- Condensation can run down the foam of a chiller's cold bath and drip toward the 230 V inverter below. This part must lead it away.
- Datum: bench level, middle of the cabinet's front; x right, y back, z up, in mm.
- Inverter: x ±45, y 363 to 420, top z 170. Its live terminals stand on top at y 405, from x -38 to 29, up to z 178. Their cables come in from both sides.
- Bath foam: underside z 246, rear face about y 414.
- Rear wall: front face y 444.5, with clearance holes for M4 screws from behind at x -42 and 30, z 270. Its air slots should stay as open as possible.
- Drain hose: vertical at x 60, y 372, 13 across its clamp.
- Load: water drops only. Warm, damp moving air.
- 2,000 a year.

Drops leave the foam near its rear face, almost straight above the live terminals. The roof starts at y 375, about 39 mm in under the foam, so it catches them. From there it falls 8 mm in 69.5 mm, or 6.6°, toward the rear wall. The water collects in the bend, 23 mm behind the inverter, and runs off at the two ends.

The roof is 100 mm wide, from x -55 to 45. Its ends overhang the terminals by more than 15 mm, and the right end stays 8 mm clear of the drain hose's clamp. The space below is open at the sides for the cables.

One bend in 1.5 mm galvanised steel makes both roof and fixing leg, and the zinc suits the damp air. The leg is 46 mm high and lies flat on the wall, where it covers the ends of some air slots. It has two 5.4 mm holes for clinch nuts, so the screws can enter from behind.

CAD program (build123d, mm):

```python
"""Drip roof. Sheds what drips from the bath behind the inverter and its terminals."""

from build123d import *

SHEET = 1.5
REAR_WALL_Y = 446
CLINCH = {3: (4.2, 6.3, 1.5), 4: (5.4, 7.9, 2), 6: (8.7, 11, 4)}  # hole, body, height
PORT_Y = REAR_WALL_Y - SHEET
ROOF_XS, ROOF_FRONT, ROOF_ZS = (-55, 45), 375, (240, 232)  # over the inverter; it falls to the rear wall
AFT = (0, 1, 0)
RIGHT = (1, 0, 0)
CUT = Mode.SUBTRACT


def side(x):
    """Sketches in y and z; faces right."""
    return Plane.YZ.offset(x)


def facing(way, points):
    return [Plane(p, x_dir=AFT if way[0] else RIGHT, z_dir=way).location for p in points]


ROOF_SCREWS = facing(AFT, [(x, REAR_WALL_Y, 270) for x in (-42, 30)])


def strip(plane, corners, length, t, radii=None):
    """Bent sheet. The corners run along one face with the metal on their left; radii are inside the bends."""
    points = [Vector(*c) for c in corners]
    ways = [(b - a).normalized() for a, b in zip(points, points[1:])]
    lefts = [Vector(-w.Y, w.X) for w in ways]
    far = [p + (a + b) * t / (1 + a.dot(b)) for p, a, b in zip(points, lefts[:1] + lefts, lefts + lefts[-1:])]
    turns = [(r, a.cross(b).Z > 0) for r, a, b in zip(radii or [t] * len(ways), ways, ways[1:])]
    with BuildPart() as bent:
        with BuildSketch(plane):
            with BuildLine():
                FilletPolyline(*points, radius=[r + t * left for r, left in turns])
                FilletPolyline(*far, radius=[r + t * (not left) for r, left in turns])
                Line(points[0], far[0])
                Line(points[-1], far[-1])
            make_face()
        extrude(amount=length, dir=plane.z_dir)
    return bent.part


def pierce(places, d, depth=10):
    with Locations(*places):
        Cylinder(d / 2, 2 * depth, mode=CUT)


with BuildPart() as roof:
    add(strip(side(ROOF_XS[0]), [(ROOF_FRONT, ROOF_ZS[0]), (PORT_Y, ROOF_ZS[1]), (PORT_Y, 278)], ROOF_XS[1] - ROOF_XS[0], SHEET))
    pierce(ROOF_SCREWS, CLINCH[4][0])

result = roof.part
```
